- Job: carry a small wiper blade across a camera window outdoors and press it on with about 1 N. A millimetre of play or wear may change that force by no more than a third.
- Datum: the motor shaft's axis and the glass, z = 0.
- Drive end: a hub whose top is 11.5 mm above the glass, with a finger 7 mm wide that reaches 12 mm from the axis. An M3 thread sits 8 mm out. The 3 mm shaft stands 1 mm proud of the hub.
- Blade end: a holder 5 mm wide rocks 6 degrees either way on a 2 mm pin. The pin lies 42 mm from the axis and 6.7 mm above the glass, across the arm.
- Motion: 70 degrees, with 0.1 N m available.
- Rain, frost and dust.
- Quantity: 150 a year.

A rigid arm with a coil spring would need a hinge and more parts. A leaf spring is arm and spring in one, so I cut it from 0.3 mm 301 strip and bend it.

The force must hardly change with wear, so the leaf is soft and bent well past its working shape. It gives about 0.24 N/mm, and the window holds its tip 3.9 mm above where it would lie free: 0.9 N. One millimetre then changes the force by a quarter. At the screw the leaf bends with 0.9 x 31 = 28 N mm on a section of 7 x 0.3, or 270 MPa, far below what spring-hard strip bears.

On the window the leaf runs down at about 3 degrees from its knee, 14 mm from the axis. Made to that shape it would not press at all. So I bend it to 11 degrees there: over the 28 mm to the pin that puts the free tip 28 x (sin 11 - sin 3) = 3.9 mm lower. The program draws the leaf free, as it is made, so its pin holes lie nearly 4 mm below the pin's working height until the window lifts them.

The leaf is 7 mm wide on the hub and tapers to 3 at the blade, which spreads the bending along it. A 3.2 mm hole over the shaft's end and another at the screw keep it in line. At the tip two ears fold down round the holder, with 0.2 mm of play on each side, and their 2.2 mm holes let the pin turn.

CAD program (FreeCAD, mm):

```python
"""Wiper arm, drawn free, as it is made, with a bend of 11 degrees at the knee. A tapered leaf of 0.24 N/mm. The window holds its tip 3.9 above where it would lie free, so it presses the blade on with 0.9 N and follows play and wear."""

import math
import FreeCAD as App
import Part
from FreeCAD import Vector


def tan(degrees):
    return math.tan(math.radians(degrees))


def cos(degrees):
    return math.cos(math.radians(degrees))


WIPER_HUB_T = 10
WIPER_LIFT = 1.5
WIPER_FINGER = (12, 7)
WIPER_SCREW_R = 8
WIPER_TOP = WIPER_LIFT + WIPER_HUB_T
LEAF_T = 0.3
LEAF_R = 1.2
LEAF_KNEE = 14
LEAF_BEND = 3  # as the window holds it
LEAF_FREE = 8  # how much further it is bent when free
BLADE_R = 42
HOLDER_W = 5
HOLDER_PLAY = 0.2
ROCKER_PIN = (2, 8)
ROCKER_Z = 6.7
ROCKER_EAR = 6
X, Y = Vector(1, 0, 0), Vector(0, 1, 0)


def profile(points):
    """A face through the corners (x, y, radius)."""
    turns = []
    for a, b, c in zip([points[-1], *points], points, [*points[1:], points[0]]):
        r, at = b[2], Vector(b[0], b[1], 0)
        if r:
            back = (Vector(a[0], a[1], 0) - at).normalize()
            on = (Vector(c[0], c[1], 0) - at).normalize()
            half = back.getAngle(on) / 2
            reach = r / math.tan(half)
            middle = (back + on).normalize() * (r / math.sin(half) - r)
            turns.append((at + back * reach, at + middle, at + on * reach))
        else:
            turns.append((at,))
    edges = []
    for turn, following in zip(turns, [*turns[1:], turns[0]]):
        if len(turn) == 3:
            edges.append(Part.Arc(*turn).toShape())
        if (following[0] - turn[-1]).Length > 1e-6:
            edges.append(Part.LineSegment(turn[-1], following[0]).toShape())
    return Part.Face(Part.Wire(edges))


def strip(path, t, radius):
    """The section of a bent sheet: one face follows the path, and the metal lies to its left, on the outside of the bends."""
    ways = [Vector(b[0] - a[0], b[1] - a[1], 0).normalize() for a, b in zip(path, path[1:])]
    near, far = [], []
    for i, (x, y) in enumerate(path):
        before, after = ways[max(i - 1, 0)], ways[min(i, len(ways) - 1)]
        bent = 0 < i < len(path) - 1
        middle = (before + after).normalize()
        shift = Vector(-middle.y, middle.x, 0) * (t / middle.dot(before))
        near.append((x, y, radius if bent else 0))
        far.append((x + shift.x, y + shift.y, radius + t if bent else 0))
    return profile([*near, *reversed(far)])


def under(r):
    return WIPER_TOP - (r - LEAF_KNEE) * tan(LEAF_BEND)


width, half, ear = WIPER_FINGER[1], HOLDER_W / 2 + HOLDER_PLAY, ROCKER_EAR / 2
knee = Vector(-LEAF_KNEE, 0, WIPER_TOP)
free = App.Placement(Vector(0, 0, 0), App.Rotation(Y, -LEAF_FREE), knee)  # turns the blade's end about the knee, from its place on the window to where it lies free
pin = free * App.Placement(Vector(-BLADE_R, 0, ROCKER_Z), App.Rotation(Y, -LEAF_BEND))
drop = (under(BLADE_R) - ROCKER_Z) * cos(LEAF_BEND)
tip = free.multVec(Vector(-BLADE_R, 0, under(BLADE_R)))
side = [(width / 2, width / 2, 3), (-LEAF_KNEE - 2, width / 2, 0), (ear + 1 + tip.x, half - LEAF_R, 0), (tip.x, half - LEAF_R, 0)]

leaf = strip([(tip.x, tip.z), (-LEAF_KNEE, WIPER_TOP), (width, WIPER_TOP)], LEAF_T, LEAF_R)
leaf.rotate(Vector(0, 0, 0), X, 90)
leaf.translate(Vector(0, -width, 0))
outline = profile([*side, *[(x, -y, r) for x, y, r in reversed(side)]])
arm = leaf.extrude(Vector(0, 2 * width, 0)).common(outline.extrude(Vector(0, 0, 2 * WIPER_TOP)))

fork = strip([(-half, 0.5 - ear), (-half, drop), (half, drop), (half, 0.5 - ear)], LEAF_T, LEAF_R)
fork.translate(Vector(0, 0, -ear))
fork = fork.extrude(Vector(0, 0, 2 * ear))
upright = App.Placement(Vector(0, 0, 0), App.Rotation(Vector(1, 1, 1), 120))  # x to y, y to z, z to x
arm = arm.fuse(fork.transformed((pin * upright).toMatrix())).removeSplitter()

holes = [Part.makeCylinder((ROCKER_PIN[0] + 0.2) / 2, 2 * width, Vector(0, -width, 0), Y).transformed(pin.toMatrix())]
for x in (0, -WIPER_SCREW_R):
    holes.append(Part.makeCylinder(3.2 / 2, LEAF_T, Vector(x, 0, WIPER_TOP)))
arm = arm.cut(holes).removeSplitter()

result = arm
Part.show(result)
```
